A wheel axle runs in two 6003 ball bearings, and a nut at its end clamps their inner rings together. This part keeps the rings apart and passes the clamping force.

- Distance between the inner rings' facing sides: 11 mm.
- Axle seat between them: 17.01 mm diameter, ground.
- Inner rings: 22.8 mm outside diameter at the face. Nothing may touch the seals beyond that.
- The housing's shoulder between the outer rings is 10.9 mm long, so the inner rings must set the spacing.
- The nut is an M8 tightened to 12 N m, which gives about 7.5 kN.
- The part turns with the axle, behind the bearings' seals.
- Quantity: 80 a year.

The length and the outer edges need care here. The length is 11 mm, with both ends faced square, because a leaning face would tilt the inner rings under the nut. That is 0.1 mm longer than the housing's shoulder, so the outer rings keep a little float and the bearings aren't squeezed sideways.

The bore is 18 mm, about 0.5 mm clear of the axle all round, so the part slides over the ground seat without marking it. The outside is 22 mm, inside the 22.8 mm ring face as long as the part is centred. That leaves a 2 mm wall with an area of π/4 × (22² − 18²) = 126 mm². The nut's 7.5 kN gives 60 MPa, well within mild steel.

Nothing centres the part, though. Hanging on the axle it sits 0.5 mm low, and a plain edge would reach a radius of 11.5 mm, 0.1 mm past the ring face and over the seal. So both outer edges have a 0.3 mm chamfer. The end faces reach 11.2 mm at most, inside the ring face's 11.4 mm. They keep 105 mm², which takes the nut's force at 71 MPa.

Precision steel tube of this section only has to be faced, chamfered and parted off in a lathe. It is blacked against rust in store.

CAD program (FreeCAD, mm):

```python
"""Bearing spacer."""

import FreeCAD as App
import Part
from FreeCAD import Vector

BEARING_W = 10
TRACK = 480
INNER_PAD_Z = -56
HANGER_X = 145
WHEEL_Z = TRACK / 2 - HANGER_X
FLANGE_T = 6
NECK_L = 2
FLANGE_Z = INNER_PAD_Z - FLANGE_T
HUB_Z = WHEEL_Z + FLANGE_Z - NECK_L
SPACER_D, SPACER_WALL, SPACER_L = 22, 2, HUB_Z - 2 * BEARING_W  # between the inner rings
SPACER_EDGE = 0.3  # keeps the end faces off the seals when the part hangs off centre
bore = SPACER_D - 2 * SPACER_WALL
d = SPACER_D
length = SPACER_L

sleeve = Part.makeCylinder(d / 2, length)
sleeve = sleeve.cut(Part.makeCylinder(bore / 2, length + 2, Vector(0, 0, -1)))
rims = [e for e in sleeve.Edges if isinstance(e.Curve, Part.Circle) and e.Curve.Radius > (d + bore) / 4]
sleeve = sleeve.makeChamfer(SPACER_EDGE, rims)  # both outer edges

result = sleeve
Part.show(result)
```
